This part carries everything in a rack power unit and hangs between two brackets.

Datum: centre of the outlet face, outside; x runs toward the cord end. On the centreline:
- Cord bush, x 190.5: hole 22.2, flats 19.6 apart, top and bottom.
- Breakers, x 147, 52.5, −42, −136.5: nose 19 × 33, M3 screws 52.4 apart vertically. Guard pegs, 3 mm, sit 6 either side of the upper screw.
- Outlets, x 99.75, 5.25, −89.25, −183.75: body 36.85 × 28.85, M3 screws 45 apart.

End faces: 437 apart, each with four M4 on a 52 square centred 44.95 behind the face. The cord end also has M5 studs 44.45 behind, at heights −18.95 and −3.95 (earth), 16.05 and 31.05.

A U-shaped cover, 84.9 high and 87.4 deep inside, closes the other three sides. Its M3 screws, five on top and five below: x 0, ±185, 7.5 behind; ±211, 49.45 behind.

Plug pull 60 N, cord pull 100 N. Dry rooms; 3,000 yearly.

Three sides belong to the cover, so this is an outlet face with two end walls, folded from one 1.5 mm sheet. At 3,000 a year I punch it on a turret and bend it on a brake. Galvanised DX51D lets the earth points stay bare of powder without rusting.

Flanges 15 mm wide run along the top and bottom edges and up the front of each end wall. They put the 4.2 mm clinch-nut holes for the cover screws 7.5 mm from the flange edge. Outside, the part is 84.1 high and 87.0 deep, which leaves 0.4 mm to the cover for powder and bend scatter. Corners get 3.2 mm reliefs and 0.5 mm mitre gaps so the flanges fold without touching.

Breaker windows are 19.8 × 33.8 and outlet cut-outs 37.5 × 29.5. Outlet screws, breaker screws and guard pegs all use the same 3.6 mm hole, so one punch makes them. The bush hole keeps its flats, which stop the cord twisting.

The part in FreeCAD (millimetres):

```python
"""Chassis. The brief's datum is at (0, 44.45, 43.95) here; y points out of the outlet face, z up."""

import FreeCAD as App
import Part
from FreeCAD import Vector

LENGTH, DEPTH, HEIGHT = 437, 88.9, 87.9  # with its powder it stays under the 88.1 of EIA-310 2U
SHEET, BEND_R = 1.5, 1.2
PLAY = 0.4  # between cover and chassis flanges, for two coats of powder and the scatter of the bends
FLANGE, RELIEF, MITRE_GAP = 15, 3.2, 0.5
END, FACE, MID = LENGTH / 2, DEPTH / 2, HEIGHT / 2
WALL = END - SHEET
CHASSIS_H, CHASSIS_D = HEIGHT - 2 * (SHEET + PLAY), DEPTH - SHEET - PLAY
SCREW_INSET, SCREW_PITCH, END_SCREW_Y = 7.5, 185, -5
CASE_SCREWS = [(i * SCREW_PITCH, FACE - SCREW_INSET) for i in (-1, 0, 1)] + [(i * (END - SCREW_INSET), END_SCREW_Y) for i in (-1, 1)]
BRACKET_SQUARE = 52  # four M4 in each end wall take the loose bracket for a 19-inch EIA-310 rack, 2U
BRACKET_Y = MID - FACE  # as far from the blank front as from the bottom, so that the outlets may also face up
BRACKET_HOLES = [(BRACKET_Y + i * BRACKET_SQUARE / 2, MID + j * BRACKET_SQUARE / 2) for i in (-1, 1) for j in (-1, 1)]
EARTH_STUD_ZS, INSULATOR_ZS = (25, 40), (60, 75)  # flush studs in the cord end's wall
M5 = 5
M3_CLEAR = 3.6
CLINCH_M3 = 4.2
CLINCH_M4 = 5.4
BRANCHES, BRANCH_PITCH, FIRST_BREAKER, CORD_X = 4, 94.5, 147, 190.5
BREAKER_XS = [FIRST_BREAKER - i * BRANCH_PITCH for i in range(BRANCHES)]
OUTLET_XS = [x - BRANCH_PITCH / 2 for x in BREAKER_XS]
BUSH_HOLE = 22.2
BUSH_FLATS = 19.6
OUTLET_SCREWS = 45
CUTOUT = (37.5, 29.5, 3)
BREAKER_W = 19
BREAKER_SCREWS = 52.4
NOSE_H = 33
WINDOW_PLAY = 0.8
PEG_PITCH = 12


def centred_box(length, width, height, centre):
    size = Vector(length, width, height)
    return Part.makeBox(length, width, height, centre - size * 0.5)


def on_face(shape):
    """On the outlet face: x along the chassis, y up, z inward."""
    return shape.rotated(Vector(0, 0, 0), Vector(1, 0, 0), 90).translated(Vector(0, FACE, MID))


front = FACE - CHASSIS_D
centre = Vector(0, FACE - CHASSIS_D / 2, MID)
inside = centred_box(LENGTH - 2 * SHEET, CHASSIS_D - 2 * SHEET, CHASSIS_H - 2 * SHEET, centre)
inside = inside.makeFillet(BEND_R, inside.Edges)
# open at top, front and bottom, but for the flanges
opening = centred_box(LENGTH - 2 * FLANGE, DEPTH, HEIGHT, Vector(0, -FLANGE, MID))
chassis = centred_box(LENGTH, CHASSIS_D, CHASSIS_H, centre)
chassis = chassis.makeFillet(BEND_R + SHEET, chassis.Edges).cut(inside).cut(opening)

for z in (MID - CHASSIS_H / 2, MID + CHASSIS_H / 2):  # corner reliefs and mitres
    chassis = chassis.cut(centred_box(LENGTH, 2 * RELIEF, 2 * RELIEF, Vector(0, front, z)))
    for i in (-1, 1):
        corner = Vector(i * END, FACE, z)
        relief = centred_box(2 * RELIEF, 2 * RELIEF, 2 * RELIEF, corner)
        mitre = centred_box(4 * FLANGE, MITRE_GAP, 2 * RELIEF, corner).rotated(corner, Vector(0, 0, 1), 45 * i)
        chassis = chassis.cut(relief).cut(mitre)

# the flats keep the cord from twisting
bush = Part.makeCylinder(BUSH_HOLE / 2, SHEET, Vector(CORD_X, 0, 0)).common(
    centred_box(BUSH_HOLE, BUSH_FLATS, SHEET, Vector(CORD_X, 0, SHEET / 2))
)
outlets = []
for x in OUTLET_XS:
    outlet = centred_box(CUTOUT[0], CUTOUT[1], SHEET, Vector(x, 0, SHEET / 2))
    corners = [e for e in outlet.Edges if abs(e.tangentAt(e.FirstParameter).z) > 0.9]
    outlets.append(outlet.makeFillet(CUTOUT[2], corners))
breakers = [
    centred_box(BREAKER_W + WINDOW_PLAY, NOSE_H + WINDOW_PLAY, SHEET, Vector(x, 0, SHEET / 2))
    for x in BREAKER_XS
]
face_screws = [(x + i * OUTLET_SCREWS / 2, 0) for x in OUTLET_XS for i in (-1, 1)]
face_screws += [(x, i * BREAKER_SCREWS / 2) for x in BREAKER_XS for i in (-1, 1)]
face_screws += [(x + i * PEG_PITCH / 2, BREAKER_SCREWS / 2) for x in BREAKER_XS for i in (-1, 1)]  # under the guard's foot
screws = [Part.makeCylinder(M3_CLEAR / 2, SHEET, Vector(x, y, 0)) for x, y in face_screws]
chassis = chassis.cut([on_face(shape) for shape in [bush] + outlets + breakers + screws])

case_holes = [Part.makeCylinder(CLINCH_M3 / 2, HEIGHT, Vector(x, y, 0)) for x, y in CASE_SCREWS]
bracket_holes = [
    Part.makeCylinder(CLINCH_M4 / 2, 2 * (END + SHEET), Vector(-END - SHEET, y, z), Vector(1, 0, 0))
    for y, z in BRACKET_HOLES
]
stud_holes = [
    Part.makeCylinder(M5 / 2, SHEET, Vector(WALL, 0, z), Vector(1, 0, 0))
    for z in EARTH_STUD_ZS + INSULATOR_ZS
]
chassis = chassis.cut(case_holes + bracket_holes + stud_holes)

result = chassis.removeSplitter()
Part.show(result)
```
